Design the first gear of a toy's wheel drive; it sits on the motor's shaft. All distances run from the motor's front face, in mm. The shaft is 2 across with a straight knurl, and ends at 6.5. A bearing boss of 6.15 stands round it up to 1.7. The pinion drives an acetal crown gear at 3:1. That gear has 30 teeth, module 0.5, on a ring between radii 7.1 and 8.2. Its axis crosses the shaft's line at a right angle, 11.7 from the motor face. The roots of its teeth lie 3.3 from the shaft's axis, and the teeth are 1.05 high. The motor runs at 9,000 rpm and gives 0.7 mN m, or 1.26 at its current limit. The gears are greased. We need 200,000 a year.

A ratio of 3:1 to 30 teeth gives 10 teeth of module 0.5. So few teeth would be undercut, so the profile is shifted outward by 0.4 modules. At full height the tip would then be 6.4 mm across, and each tooth only 0.08 mm wide there. Cut back by 0.12 modules, the tip is 6.28 mm across, its teeth are 0.19 mm wide, and it clears the crown gear's roots by 0.16 mm.

The load is small: 1.26 mN m at 2.5 mm is 0.5 N on a tooth. Speed and sliding matter more, so the pinion is moulded in PA6, which slides well on the acetal gear.

The crown teeth lie between 3.5 and 4.6 mm from the motor. The pinion is 4.4 mm long and ends flush with the shaft, so it starts at 2.1, clear of the bearing boss, and covers them fully. The extra length grips the shaft. The bore is 1.98 mm for a press on the knurl, with a lead-in at the motor end. The wall under the tooth roots is still 1.1 mm. The gate is on the free end, where nothing runs.

CAD program (build123d, mm):

```python
"""Motor pinion. Z runs along the shaft from the pinion's motor end, which lies 2.1 from the motor's front face."""

import math
from build123d import *

PINION, SHIFT, BACKLASH = 10, 0.4, 0.1      # teeth, profile shift, thinning in modules
ADDENDUM = {"pinion": 1.28, "wheel": 1.15}  # in modules, from the pitch circle to the tip; this gear takes the pinion's
PRESS_D = 1.98
WHEEL_M = 0.5
PINION_L = 4.4


def polar(at, radius, degrees):
    return at[0] + radius * math.cos(math.radians(degrees)), at[1] + radius * math.sin(math.radians(degrees))


def profile(points):
    """Half the section of a round piece, from (radius, z)."""
    return Face(Wire.make_polygon([(0, r, z) for r, z in points]))


def teeth(module, count, z):
    """The section of an involute spur gear with a tooth on +X; pinions are shifted."""
    shift, angle = SHIFT * (count == PINION), math.radians(20)
    pitch = module * count / 2
    base, root, tip = pitch * math.cos(angle), pitch - (1.25 - shift) * module, pitch + ADDENDUM["pinion" if shift else "wheel"] * module
    involute = lambda a: math.tan(a) - a
    half = lambda r: math.degrees((math.pi / 2 + 2 * shift * math.tan(angle) - BACKLASH) / count + involute(angle) - involute(math.acos(min(base / r, 1))))
    foot = max(base, root + 0.05)
    flank = [(root, half(foot)), (foot, half(foot)), ((2 * foot + tip) / 3, half((2 * foot + tip) / 3)), (tip, half(tip))]
    edges = []
    for k in range(count):
        up, down = ([polar((0, 0), r, 360 * k / count + way * a) for r, a in flank] for way in (-1, 1))
        edges += [Edge.make_line(*up[:2]), Edge.make_three_point_arc(*up[1:]), Edge.make_line(up[3], down[3]),
                  Edge.make_three_point_arc(*down[:0:-1]),
                  Edge.make_line(down[1], down[0]), Edge.make_line(down[0], polar((0, 0), root, 360 * (k + 1) / count - flank[0][1]))]
    return Pos(0, 0, z) * Face(Wire(edges))


def bore(d, z0, z1):
    """The profile of a through bore, with a lead-in at z0."""
    return profile([(0, z0), (d / 2 + 0.25, z0), (d / 2, z0 + math.copysign(0.3, z1 - z0)), (d / 2, z1), (0, z1)])


with BuildPart() as gear:
    extrude(teeth(WHEEL_M, PINION, 0), PINION_L)
    revolve(bore(PRESS_D, 0, PINION_L), Axis.Z, mode=Mode.SUBTRACT)

result = gear.part
```
